Two 6 mm motor leads pass through the middle of a robot's wrist drive, whose hollow input spins at up to 4000 rpm round them. They need a guard that turns with the wrist, by 110 degrees each way, and never lets them touch the spinning parts. Datum is the joint face between wrist and drive. The wrist has a recess there, 42 mm across and 2 deep, with a 17 mm hole behind it. On the other side the drive's output ring, with a 34.8 mm hole, closes over the recess. The spinning bore is 20 mm in diameter and runs from 1 to 44 mm from the face, with screw heads standing up to 47. Over the heads a fixed trough brings the leads in; its floor ends 12 mm from the axis and 51.5 mm from the face. The place is dry. A year's need is 300.

The guard is a thin tube with a flange, turned from acetal rod. Acetal is smooth for the leads and, should the tube ever touch the spinning bore, it rubs without harm.

Two leads side by side need 12 mm; the bore of 15.5 lets them twist a little. With a wall of 1.5 mm the outside is 18.5, which leaves 0.75 mm all round in the spinning bore.

The flange is 42.1 mm across and 2 thick. It presses lightly into the recess and ends flush with the joint face, where the output ring laps it by more than 3 mm and shuts it in. No screws are needed.

The tube reaches 47 mm from the face, level with the screw heads. That alone would let a lead bent over its end lie on the spinning heads; the trough's floor, 4.5 mm higher, holds the leads off them, so they bend over the tube's end and not over steel. Both mouths are chamfered inside.

The part in OpenSCAD (millimetres):

```openscad
// J5 liner: the guard for the leads in the wrist drive.
//
// z = 0 is the floor of the wrist's recess, 2 mm behind the joint face; the tube points along +z, into the drive.

$fn = 96;

liner_bore = 15.5;
liner_d = 18.5;
liner_l = 49;
liner_flange = [42.1, 2];  // diameter, thickness

// [radius, z, chamfer]
liner = [
    [liner_bore / 2, 0, 1],
    [liner_flange[0] / 2, 0, 0.3],
    [liner_flange[0] / 2, liner_flange[1], 0.3],
    [liner_d / 2, liner_flange[1], 0],
    [liner_d / 2, liner_l, 0.4],
    [liner_bore / 2, liner_l, 0.6]
];

function xy(p) = [p[0], p[1]];

// The point at a distance from one corner towards another.
function along(from, to, distance) = from + (to - from) * distance / norm(to - from);

function chamfered(profile) = let (n = len(profile)) [
    for (k = [0 : n - 1])
        let (
            corner = xy(profile[k]),
            chamfer = profile[k][2],
            sides = [xy(profile[(k + n - 1) % n]), xy(profile[(k + 1) % n])]
        )
        each chamfer > 0 ? [for (side = sides) along(corner, side, chamfer)] : [corner]
];

// The solid that a [radius, z, chamfer] section sweeps round z.
module turned(profile) {
    rotate_extrude()
        polygon(chamfered(profile));
}

turned(liner);
```
